Under each motor of a spraying drone, this part carries a twin nozzle as low as folding allows. Measured down from its top end, a plastic holder, whose bore widens from 16.1 mm at the top to 16.85 mm at the mouth, grips the first 40 mm and has a 3 mm cross bolt at 23 mm. A 6 mm hose comes in from one side, in the same upright plane as that bolt, slopes down at 32° to the horizontal and meets the axis at 57 mm. The nozzle body slips over the lower end with a 16.1 mm bore, takes a 3 mm screw from the hose's side 11 mm above that end, and hangs 84 mm below it. When the arm folds, the nozzle passes over a skid whose top is 221 mm down; droop and tolerances may use 8.5 mm of the gap. Crop brushes against it, and pesticide wets it. Make 2,400 a year.

The skid sets the length. 221 − 84 = 137 mm would touch, and 8.5 mm is lost to droop and tolerances; at 126 mm the gap is 11 mm, which leaves 2.5 mm at worst. Both neighbours want a 16 mm round, so this is drawn tube in 6061-T6, sawn to length and anodised. A 1.5 mm wall leaves a 13 mm bore, in which the 6 mm hose can turn downward. The hose enters through a slot in one wall, 8.5 mm wide and from 44 to 72 mm down: it starts 4 mm below the holder, and its length suits a hose that comes in at a slant. A 3.4 mm hole goes right through for the holder's bolt, and one through a single wall takes the nozzle's screw.

CAD program (CadQuery, mm):

```python
"""Drop rod."""

import cadquery as cq

CLEAR = {3: 3.4, 4: 4.5, 5: 5.5, 6: 6.6}
HOLDER_SEAT = 25
HOLDER_BOLT = 48
ROD_D, ROD_WALL, ROD_L, ROD_SLOT = 16, 1.5, 126, (44, 72)  # the nozzles pass over the skids while an unlocked arm hangs in its hinge's play and the legs bear a full tank

ROD_SLOT_W, ROD_SCREW = 8.5, 11

rod = cq.Workplane("XY").circle(ROD_D / 2).circle(ROD_D / 2 - ROD_WALL).extrude(-ROD_L)
slot = (
    cq.Workplane("YZ")
    .center(0, -sum(ROD_SLOT) / 2)
    .slot2D(ROD_SLOT[1] - ROD_SLOT[0], ROD_SLOT_W, 90)
    .extrude(ROD_D)
)
holder_hole = (
    cq.Workplane("YZ")
    .center(0, HOLDER_SEAT - HOLDER_BOLT)
    .circle(CLEAR[3] / 2)
    .extrude(ROD_D, both=True)
)
screw_hole = (
    cq.Workplane("YZ")
    .center(0, ROD_SCREW - ROD_L)
    .circle(CLEAR[3] / 2)
    .extrude(ROD_D)
)

result = rod.cut(slot).cut(holder_hole).cut(screw_hole)
```
